Two legs of a walking brace are joined between the thighs by a small block on swinging links, which keep the legs from crossing. This link must also stand the block upright again after sitting. From its lower pivot, the upper one is 65 mm away; both are 8 mm shoulder screws with 6.5 mm long shoulders. A light spring that pulls with 4 N hangs on a post 62 mm from the lower pivot, rearward and 35.3 degrees below the square to the link; its hooks should be 36 mm apart. A second link swings behind, 41 mm away at the bottom and 28 at the top. This one swings about 41 degrees one way and 34 the other, and friction may leave it no more than 2 degrees off upright. It takes side forces along the pivots, and no weight. Make 40 a year.

Low friction decides the pivots. Both holes are 10.01 mm seats for PTFE-lined bushes of 8 × 10 × 6 mm, which need no grease. The link is 6.2 mm thick, so it has 0.3 mm of end play on the 6.5 mm shoulders.

The spring hooks into a tail that points from the lower pivot straight at the post, 26 mm out, which leaves the 36 mm asked for. With the link upright, the spring pulls in line with the pivot and does nothing. Off upright it pulls back, whichever way the link has swung: 4 × 26 × 62 / 36 = 179 N mm per radian, or 3 N mm for each degree.

The ends are 8 mm in radius, and the tail's ear 4 mm round a 4 mm hole; a 6 mm hollow joins tail and link. Side forces bend it only across its thickness, so 7075-T6 plate, milled in two set-ups, keeps it flat and true.

CAD program (CadQuery, mm):

```python
"""B front medial link. It runs on PTFE-lined bushes, so that friction leaves it within 2 degrees of upright.

The upper pivot is the origin; y points rearward, and z up along the link.
"""

import math
import cadquery as cq

PIVOT = 8
LINK_T = 6.2  # the link is faced, and has 0.3 of end play on its shoulder screws
PIVOT_END = 8  # radius of a link round one of them
HOOK_EYE, HOOK_HOLE = PIVOT / 2, 4  # radius of an ear in which a spring is hooked, and its hole
MEDIAL_DROP = 140
MEDIAL_UPPER = 14
MEDIAL_LINK = 65
MEDIAL_LEAN = math.degrees(math.atan2(MEDIAL_UPPER, MEDIAL_DROP))  # the links point at the hip's axis
MEDIAL_TAIL = 26
MEDIAL_TAIL_ANGLE = -41
MEDIAL_SEAT = 10.01


def polar(radius, angle, about=(0, 0)):
    return about[0] + radius * math.cos(math.radians(angle)), about[1] + radius * math.sin(math.radians(angle))


def lever(*wheels):
    """The outline that runs anticlockwise round circles (u, v, radius); a negative radius is a hollow."""
    spans = []
    for (u0, v0, r0), (u1, v1, r1) in zip(wheels, wheels[1:] + wheels[:1]):
        way = math.atan2(v1 - v0, u1 - u0) + math.asin((r0 - r1) / math.hypot(u1 - u0, v1 - v0))
        out = math.sin(way), -math.cos(way)
        spans.append(((u0 + out[0] * r0, v0 + out[1] * r0), (u1 + out[0] * r1, v1 + out[1] * r1)))
    wire = cq.Workplane("YZ").moveTo(*spans[0][0])
    for (_, end), (following, _) in zip(spans, spans[1:] + spans[:1]):
        wire = wire.lineTo(*end).tangentArcPoint(following, relative=False)
    return wire.close()


lower = (0, -MEDIAL_LINK)
tail = polar(MEDIAL_TAIL, MEDIAL_TAIL_ANGLE + MEDIAL_LEAN, lower)
outline = lever((0, 0, PIVOT_END), (*lower, PIVOT_END), (*tail, HOOK_EYE), (PIVOT_END + 6, 6 - MEDIAL_LINK, -6))

result = (
    outline.extrude(LINK_T)
    .pushPoints([(0, 0), lower])
    .circle(MEDIAL_SEAT / 2)
    .cutThruAll()
    .pushPoints([tail])
    .circle(HOOK_HOLE / 2)
    .cutThruAll()
)
```
